Three planet gears in a robot joint turn on 4 mm pins held in front by an aluminium output flange; this part closes the carrier and supports the pins' rear ends. Taking the rear face of the flange's three posts as zero, it lies against that face, and a floating carrier behind comes as near as 1.65 mm; the pins are at 14.25 mm radius, and midway between them the posts offer M2 threads at 12 mm and 2.5 mm dowels at 16.5 mm radius, while a 14.5 mm sun passes through the middle and the housing is 45 mm in bore. Each pin end brings 351 N tangentially at peak torque, in grease, and 1,500 carriers are built a year.

With 1.65 mm free, the plate can be 1.5 mm thick and nothing may stand proud. The M2 screws therefore sit flush in 90 degree countersinks.

Pressure at a pin is 351/(4 x 1.5) = 59 MPa. The dowels carry the torque to the posts: 351 x 14.25/16.5 = 303 N each, or 81 MPa. 7075-T6 bears both, and it grows with the aluminium flange when warm.

The blank is laser-cut, 39 mm outside and 16 mm inside, which clears the sun by 0.75 mm all round. A laser cannot place pin holes well enough for gears. So the plate is screwed to its own flange, and the 3.98 mm pin holes and 2.48 mm dowel holes are drilled and reamed through both. The two stay a marked pair.

The model, in CadQuery:

```python
"""Carrier plate. Closes the second carrier and holds the rear ends of its pins. It is reamed on its own flange, and stays with it.

Here z = 0 is the plate's rear face, where the screw heads sit; the posts' rear face lies at z = 1.5, and the flange beyond it."""

import cadquery as cq

LIGHT_PRESS = 0.02
SUNK_SEATS = {1.6: (1.8, 3.6), 2: (2.4, 4.4)}  # ISO 15065: hole, and the cone's diameter at the face
MODULE = 0.5
RING_TEETH, PLANETS = 87, 3
PLANET2_TEETH = 30
ORBIT2_R = MODULE * (RING_TEETH - PLANET2_TEETH) / 2
PIN_D = 4
POST_D = 39
POST_BORE = 16
POST_START = 60
POST_SCREW_R, POST_THREAD, POST_DOWEL_R = 12, (2, 5.2), 16.5
DOWEL_D = 2.5
PIN2_SEAT_D, DOWEL_SEAT_D = (d - LIGHT_PRESS for d in (PIN_D, DOWEL_D))  # undersize dowel reamers, run through carrier plate and flange together
PLATE_T = 1.5

screw_hole_d, screw_cone_d = SUNK_SEATS[POST_THREAD[0]]

plate = (
    cq.Workplane("XY")
    .circle(POST_D / 2)
    .circle(POST_BORE / 2)
    .extrude(PLATE_T)
    .faces(">Z")
    .workplane(origin=(0, 0, 0))
    .polarArray(ORBIT2_R, 0, 360, PLANETS)
    .hole(PIN2_SEAT_D)
    .faces(">Z")
    .workplane(origin=(0, 0, 0))
    .polarArray(POST_DOWEL_R, POST_START, 360, PLANETS)
    .hole(DOWEL_SEAT_D)
    .faces("<Z")
    .workplane(origin=(0, 0, 0))
    .polarArray(POST_SCREW_R, POST_START, 360, PLANETS)
    .cskHole(screw_hole_d, screw_cone_d, 90)
)

result = plate
```
